- Purpose: the fixed axle of a small roller that holds up the top run of a mower's track.
- Datum: the outer face of the post that carries it; the axis stands square to that face.
- Two ball bearings, 15 × 35 × 11 mm, sit in the roller. The first starts 9 mm from the datum and the second ends at 38 mm.
- The inner rings must not turn on the sleeve. They measure 21.4 mm outside.
- An M10 bolt, class 8.8, passes through into the post, with a 20 mm washer under its head.
- Load: 450 N in jolts, at the middle of the roller, 25 mm from the datum.
- Wet and muddy.
- Two per mower, 400 a year.

One turned piece does three jobs: axle, spacer and bearing stop. The collar is 9 mm long and sets the roller's distance from the post. At 21 mm in diameter it touches only the 21.4 mm inner ring, so it cannot rub on the seal or the outer ring.

The seat is 15.01 mm, a light press in the bearings' bore, with a 0.5 mm lead-in. It is 29 mm long, from 9 to 38 mm, so it ends flush with the second bearing and the washer closes on both.

A 10.5 mm bore passes the bolt and leaves a wall of 2.25 mm. That wall limits how hard the bolt may be tightened, so the material is C45. The lead-in leaves the end face only 14.01 mm across, a ring of 68 mm². The bolt's usual 49 Nm pulls about 25 kN and would load that ring with 360 MPa, but normalised C45 yields at 305 MPa. So the bolt is tightened to 30 Nm: about 15 kN, or 220 MPa. The 450 N jolts need only 3.5 kN to keep the collar shut on the post. Zinc plating keeps off rust. The seat is masked, since plating would change its fit.

The part in build123d (millimetres):

```python
"""Top sleeve. z = 0 is the shoulder that stops the first bearing, 9 mm outside the post's face; the collar reaches down to that face at z = -9."""

from build123d import *

LOW, HIGH = (Align.CENTER, Align.CENTER, Align.MIN), (Align.CENTER, Align.CENTER, Align.MAX)
LEAD_IN = 0.5
TOP_ROLLER_Y = 598
TOP_ROLLER_W = 32
BEARINGS = {"6202": (15, 35, 11), "6204": (20, 47, 14), "6205": (25, 52, 15), "6206": (30, 62, 16)}
TOP_ROLLER_DISH = 3
PLATE = 10  # thickness of the post
POST_Y = 584  # middle of the top roller's post


def rims(builder, *spots):
    """The round edges of a turned piece at (diameter, z)."""
    return [e for e in builder.edges().filter_by(GeomType.CIRCLE) for d, z in spots if abs(2 * e.radius - d) < 0.005 and abs(e.arc_center.Z - z) < 0.005]


d = BEARINGS["6202"][0] + 0.01
length = TOP_ROLLER_W - TOP_ROLLER_DISH
collar_d = 21
collar_t = TOP_ROLLER_Y - POST_Y - PLATE / 2
bore = 10.5

with BuildPart() as piece:
    Cylinder(d / 2, length, align=LOW)
    Cylinder(collar_d / 2, collar_t, align=HIGH)
    chamfer(rims(piece, (d, length), (collar_d, -collar_t)), LEAD_IN)
    Cylinder(bore / 2, 3 * length + collar_t, mode=Mode.SUBTRACT)

result = piece.part
```
